A small computer has to stand inside a robot's plastic body, ahead of the column that holds everything up. Heights z are from the counter; y = 0 is the column's axis, and forward is −y. The computer, 58 × 87 × 42 mm and 0.27 kg with its fan, rests at z = 84, centred at y = −142, on four M3 screws in a 46 × 76 mm pattern, put in from below. The support fixes to an upright face at y = −59 by four M4 screws at x = ±12, z = 52 and 72, which it shares with other pieces. A cable comes through that face in an 8 mm bush at z = 62. The air inside may reach 50 °C. We build 100 robots a year.

A light load stands 83 mm off an upright face, so one strip of sheet with a single bend will do. It is laser cut from 2 mm 5052, which bends without cracking; at this number a printed bracket would be slower to make and softer when warm.

The foot is 36 mm wide, enough for the M4 holes, and has an 8.5 mm hole for the bush. The bend sits above the screws and has a 2 mm inside radius. Forward of it the shelf widens to 66 mm, 4 mm more than the computer on each side, and ends at y = −190, just past its front.

At the bend the computer's weight makes 2.7 × 0.083 = 0.22 N m, or about 9 MPa in the 36 × 2 mm section. Even if the shelf were 36 mm wide all along, it would sag only 0.3 mm, so it needs no flanges.

CAD program (build123d, mm):

```python
"""Tray."""

from functools import cache
from build123d import *

BUSH_HOLE = 8
PAD_Y = 50
PAD_SCREWS, PAD_CABLE_Z = [(x, z) for x in (-12, 12) for z in (52, 72)], 62
BULKHEAD = 4
CLAMP = 5
TRAY_Z, TRAY_WIDE, TRAY_END, TRAY_FOOT, SHEET = 84, 66, -190, (36, 46), 2  # foot: width, lower edge
COMPUTER_Y = -142
COMPUTER_HOLES = (46, 76)
CLEAR = {2.5: 2.9, 3: 3.4, 4: 4.5, 5: 5.5, 6: 6.6}


def rounded(corners):
    """A flat outline through corners (x, y) or (x, y, radius)."""
    with BuildSketch(mode=Mode.PRIVATE) as outline:
        with BuildLine():
            Polyline([corner[:2] for corner in corners], close=True)
        make_face()
        for x, y, radius in (corner for corner in corners if len(corner) > 2):
            fillet(outline.vertices().sort_by_distance((x, y, 0))[0], radius)
    return outline.sketch


def both_sides(corners):
    return [*corners, *((-x, *rest) for x, *rest in reversed(corners))]


CLAMP_BACK = -PAD_Y - BULKHEAD
TRAY_BACK = CLAMP_BACK - CLAMP


def pad_drilled(corners):
    """A flat in x and z, with the holes for the four screws and the cable."""
    with BuildSketch(mode=Mode.PRIVATE) as flat:
        add(rounded(both_sides(corners)))
        for at, d in (((0, PAD_CABLE_Z), BUSH_HOLE + 0.5), *((spot, CLEAR[4]) for spot in PAD_SCREWS)):
            with Locations(at):
                Circle(d / 2, mode=Mode.SUBTRACT)
    return flat.sketch


def tray_shelf():
    """The flat part ahead of the bend."""
    wide, bend = TRAY_FOOT[0] / 2, TRAY_BACK - 2 * SHEET
    with BuildSketch(mode=Mode.PRIVATE) as shelf:
        add(rounded(both_sides([(TRAY_WIDE / 2, TRAY_END, 8), (TRAY_WIDE / 2, bend - 36, 8), (wide, bend - 6, 4), (wide, bend)])))
        with Locations((0, COMPUTER_Y)), GridLocations(*COMPUTER_HOLES, 2, 2):
            Circle(CLEAR[3] / 2, mode=Mode.SUBTRACT)
    return shelf.sketch


def tray_foot():
    """The flat part under the bend."""
    wide, low = TRAY_FOOT
    return pad_drilled([(wide / 2, low, 4), (wide / 2, TRAY_Z - 2 * SHEET)])


@cache
def make_tray():
    with BuildPart() as tray:
        extrude(Plane.XY.offset(TRAY_Z) * tray_shelf(), amount=SHEET, dir=(0, 0, -1))
        extrude(Plane.XZ.offset(-TRAY_BACK) * tray_foot(), amount=SHEET, dir=(0, -1, 0))
        with BuildSketch(Plane.YZ):
            with Locations((TRAY_BACK - 2 * SHEET, TRAY_Z - 2 * SHEET)):
                Circle(2 * SHEET)
                Circle(SHEET, mode=Mode.SUBTRACT)
                Rectangle(2 * SHEET, 2 * SHEET, align=Align.MIN, mode=Mode.INTERSECT)
        extrude(amount=TRAY_FOOT[0] / 2, both=True)
    return tray.part


result = make_tray()
```
